Each wheel of a small tracked robot needs a guide for one edge of its rubber belt. The belt is endless, hardly stretches and is slid on from the wheel's open end, so the guide can only be fitted afterwards. Measured from that end face and the axle's centre: the wheel is 31 mm in diameter, with a bore of 22.6 mm that is 16.4 mm deep round a 9 mm hub. The belt's outer face, which runs on the glass, is at 19 mm radius. A fixed 4 mm axle passes through, and a stationary boss of 7.8 mm diameter faces the wheel at 1.5 mm. When the robot turns on the spot, the belt pushes sideways with up to 22 N. Water gets in. With four in each robot, 120,000 are made a year.

It is a disc with a ring-shaped spigot, moulded in acetal, which hardly swells in water and runs dry against the boss.

The disc is 33.6 mm across and 1.2 mm thick. It stands 1.3 mm above the wheel to catch the belt's edge and stays 2.2 mm short of the glass. Its inner rim is bevelled by 0.3 mm over the last millimetre, so the edge of the belt is led in and not scraped.

The spigot is 22.66 mm in diameter, 0.06 mm over the bore. It is pressed in by 3.5 mm, with a chamfer to start it. Its wall is only about 1.2 mm, so it gives a little and does not split the wheel.

The belt's push tends to drive the flange out again. The boss is 0.3 mm away and stops it, so nothing depends on the press fit alone. The 4.6 mm hole clears the axle.

The model, in OpenSCAD:

```openscad
// Wheel flange.
// Guides one edge of the belt. It is pressed into the wheel once the belt is on,
// and the stationary boss keeps it there.

$fn = 96;

LEAD_IN = 0.5;
WHEEL_FLANGE = 33.6;
WHEEL_FLANGE_T = 1.2;
WHEEL_BORE = 22.6;
AXLE_D = 4;

module wheel_flange() {
    r = WHEEL_FLANGE / 2;
    spigot = WHEEL_BORE / 2 + 0.03;
    bore = AXLE_D / 2 + 0.3;

    rotate_extrude()
        polygon([
            [bore, -WHEEL_FLANGE_T],
            [r, -WHEEL_FLANGE_T],
            [r, -0.3],
            [r - 1, 0],
            [spigot, 0],
            [spigot - 0.03, 3],
            [spigot - LEAD_IN, 3 + LEAD_IN],
            [spigot - 1.2, 3 + LEAD_IN],
            [spigot - 1.3, 0],
            [bore, 0]
        ]);
}

wheel_flange();
```
